A flat air duct in the roof of a cleanroom air shower has a floor and a removable lid 98 mm apart, and five ribs across it, at y = 0, ±330 and ±660 mm from its middle, must tie the two together against 375 Pa from inside. The lid is held by M4 screws at x = ±120 and ±360 on each rib's line, and its 20 mm deep rim hangs into the duct with inner faces 784 mm apart. Air enters through the left wall at y = 495, 135 and -135 and leaves through the right wall at y = -495, -135 and 135, 0.053 m³/s at each port, so it has to pass the ribs as well; yearly need 1,250.

The rib has to hold two plates together and still let air through. I fold it as a channel from 1 mm DC01: a web 98 mm high with a 20 mm lip on the floor and another under the lid. It is laser cut, spot welded to the floor and powder coated with it.

The outer ports don't face each other. The air that enters at y = 495 finds no outlet between its two ribs, and the outlet at -495 has no inlet. A solid web would shut off both. Three windows of 220 × 64 mm let that air pass at 0.053 / 0.042 = 1.3 m/s, and leave uprights 30 mm wide.

An inner rib holds 375 × 0.33 × 0.79 = 98 N of lid, or about 24 N a screw. The upper lip has four 5.4 mm holes for M4 clinch nuts, 12 mm from the back of the web.

At 780 mm long, the rib clears the lid's rim by 2 mm at each end.

The model, in build123d:

```python
"""Top rib. Ties the lid to the duct's floor; its windows leave no dead room in the duct.
The rib's line, with its lid screws, is at y = 12 here: y = 0 is the back of the web, and z = 0 the duct's floor."""

from build123d import *

HEIGHT = 2100
AISLE = 790
LINTEL = 2000
T, TAB = 1.0, 20  # sheet, and the width of the lips
WINDOW_R = 5
RIB_WINDOWS = (-250, 0, 250)
RIB_WINDOW_SIZE = (220, 64)
LID_GAP, LID_SCREW_X, LID_SCREW_IN = 1, (-360, -120, 120, 360), 12  # the gap round the lid is filled with silicone
CLINCH_HOLE = {4: 5.4, 5: 6.4, 6: 8.7}
X, Y, Z = Vector(1, 0, 0), Vector(0, 1, 0), Vector(0, 0, 1)


def aim(point, way):
    """A place at the point, with its z along the way."""
    return Plane(origin=point, z_dir=way).location


def on_door(x, y, z):
    """On an upright sheet: x across, y up, z toward -Y."""
    return Plane((x, y, z), x_dir=X, z_dir=-Y).location


def outline(points, corners=()):
    """A closed sketch through the points; corners are (point, radius)."""
    with BuildSketch() as sketch:
        with BuildLine():
            Polyline(*points, close=True)
        make_face()
        for corner, radius in corners:
            fillet(sketch.vertices().sort_by_distance(Vector(corner))[0], radius)
    return sketch.sketch


def folded(points, t, radii=None):
    """Section of a folded sheet: one face runs through the points, the metal lies to its left. Inside radii are t unless given."""
    near = [Vector(p) for p in points]
    sides = [Z.cross(b - a).normalized() for a, b in zip(near, near[1:])]
    pairs = list(zip([sides[0], *sides], [*sides, sides[-1]]))
    far = [p + (a + b) * (t / (1 + a.dot(b))) for p, (a, b) in zip(near, pairs)]
    corners = []
    for k, r in enumerate(radii or [t] * (len(near) - 2), 1):
        outer, inner = (near[k], far[k]) if pairs[k][0].cross(pairs[k][1]).Z > 0 else (far[k], near[k])
        corners += [(outer, r + t), (inner, r)]
    return outline(near + far[::-1], corners)


def rounded(length, width, radius=0, rim=0):
    """A rectangle about the origin, or only its rim."""
    with BuildSketch() as sketch:
        for inset, mode in ((0, Mode.ADD), (rim, Mode.SUBTRACT))[: 1 + bool(rim)]:
            if radius > inset:
                RectangleRounded(length - 2 * inset, width - 2 * inset, radius - inset, mode=mode)
            else:
                Rectangle(length - 2 * inset, width - 2 * inset, mode=mode)
    return sketch.sketch


def holes(d, points, way=Z, reach=5):
    """Holes along the way, reaching so far to each side of their points."""
    with Locations(*[aim(p, way) for p in points]):
        Cylinder(d / 2, 2 * reach, mode=Mode.SUBTRACT)


def window(place, size, radius=WINDOW_R):
    """A cut-out through the sheet at the place."""
    extrude(place * rounded(*size, radius), 3, both=True, mode=Mode.SUBTRACT)


high = HEIGHT - LINTEL - 2 * T
with BuildPart() as p:
    extrude(Plane.YZ * folded([(TAB, high), (0, high), (0, 0), (TAB, 0)], T), AISLE / 2 - 4 * T - LID_GAP, both=True)
    for x in RIB_WINDOWS:
        window(on_door(x, 0, high / 2), RIB_WINDOW_SIZE)
    holes(CLINCH_HOLE[4], [(x, LID_SCREW_IN, high) for x in LID_SCREW_X])

result = p.part
```
